This is the wearing foot on which a suction pool cleaner stands and slides, and it's also the bearing for a loose, flexible disc round it. With heights from the pool floor, it hooks over a rigid rim 99.4 mm across whose top is at 15 mm, closes on a 94.2 mm neck above that, and has a fixed ring over it at 20.1 mm; the disc has a 108 mm bore and a hub 7 mm thick, which a second ring keeps below 17 mm. Up to 95 L/min of water with sand and 3 mm seeds must pass under it to a throat in the middle, it must stay on under a 60 N pull, and owners replace it by hand; plan for 30,000 a year.

Sliding on gritty plaster and going on by hand both ask for a tough elastomer, so this is a TPU moulding of 80 Shore A. Its lip is 94 mm across and must pass a 99.4 mm rim, a stretch of 5.7%, helped by a 30 degree lead-in. Once over, it catches 2.7 mm all round and seals lightly on the neck.

The collar outside is 106.5 mm, which gives the disc 1.5 mm of play on diameter. The sole's top lies at 9 mm, so the 7 mm hub has 8 mm of height to turn in. The sole is 150 mm across and 3 mm thick, to give a broad stance.

Twelve radial treads, 6 mm high and 5 mm wide, leave at least 1,500 mm² for water between them, more than a 38 mm hose has. The mould halves meet under the lip, so there is no undercut.

CAD program (CadQuery, mm):

```python
"""Foot pad. Its collar is the disc's journal; the collar's lip is worked over the rim like a tyre. The rim holds it, and it seals on the neck."""

import math
import cadquery as cq

PAD_D, TREAD_H, SOLE_T, TREADS = 150, 6, 3, 12
NECK_R, RIM_R, RIM_TOP, PAD_TOP = 47.2, 49.7, 15, 20  # the pad's lip is stretched over a full rim
RIM_LEAD = 30  # lead-in of rim and lip, degrees
SOLE_TOP = TREAD_H + SOLE_T
DISC_BORE = 108


def tan(degrees):
    return math.tan(math.radians(degrees))


RIM_CATCH = RIM_R - NECK_R

bore, edge, journal, lip = RIM_R + 0.2, PAD_D / 2, DISC_BORE / 2 - 0.75, NECK_R - 0.2
lead = RIM_R - RIM_CATCH / 2 - lip
pad = (
    cq.Workplane("XZ")
    .polyline([
        (bore, TREAD_H), (edge, TREAD_H), (edge - 0.03, TREAD_H + 1.2), (edge - 1, SOLE_TOP - 0.8),
        (journal, SOLE_TOP), (journal - 0.2, PAD_TOP - 0.8), (journal - 1, PAD_TOP),
        (lip + lead, PAD_TOP), (lip, PAD_TOP - lead / tan(RIM_LEAD)), (lip, RIM_TOP), (bore - 0.15, RIM_TOP),
    ])
    .close()
    .revolve(360, (0, 0, 0), (0, 1, 0))
    # The corner between sole and journal
    .edges(cq.selectors.BoxSelector((-1, -1, SOLE_TOP - 0.1), (1, 1, SOLE_TOP + 0.1)))
    .fillet(0.4)
)

# Treads: water and dirt pass between them.
treads = (
    cq.Workplane("XY", origin=(0, 0, TREAD_H))
    .polarArray((bore + edge) / 2, 180 / TREADS, 360, TREADS)
    .slot2D(edge - bore - 0.6, 5)
    .extrude(-TREAD_H, taper=5)
)
pad = pad.union(treads).faces("<Z").edges().chamfer(0.8)

result = pad
```
